- The horizontal tail of a twin-boom drone bridges its two booms, and this spar carries it.
- Booms: axes 1060 mm apart. Each ends in a nylon cone with a 14.3 mm socket, which starts 25 mm inboard of the boom's axis and ends 16 mm outboard of it.
- Tail surface: 1009 mm between the cones, 26 mm thick, with a foam core and two ribs bonded to the spar.
- Each end takes a bonded, threaded plug; a screw from outside pulls the cone against the spar's end.
- Load: 130 N at 120 km/h, spread evenly over the 1009 mm.
- Mass counts, far behind the centre of gravity.
- 30 a year.

I treat the spar as a beam resting on both cones and give the skins no credit. Then 130 N over 1009 mm bends it with 130 x 1.009 / 8 = 16.4 N m. A 14 mm tube with a 1 mm wall has a modulus of 124 mm3, so it sees 132 MPa. That is about half the yield of 6061-T6. A 12 mm tube would reach 187 MPa and fall just short of a factor of 1.5.

The length is 1092 mm, so each end reaches the bottom of its socket and the screw has a firm face to pull against. With 14 mm in a 14.3 mm socket the tail slides on easily.

There are no cross holes, because the plugs hold the ends and glue holds the rest. So the piece is only sawn from stock tube.

The model, in CadQuery:

```python
"""Stabilizer spar."""

import cadquery as cq

STAB_SPAR_D = 14
STAB_SPAR_WALL = 1
STAB_SPAR_HALF = 546
d = STAB_SPAR_D
wall = STAB_SPAR_WALL
start = -STAB_SPAR_HALF
end = STAB_SPAR_HALF

result = (
    cq.Workplane("YZ")
    .workplane(offset=start)
    .circle(d / 2)
    .circle(d / 2 - wall)
    .extrude(end - start)
)
```
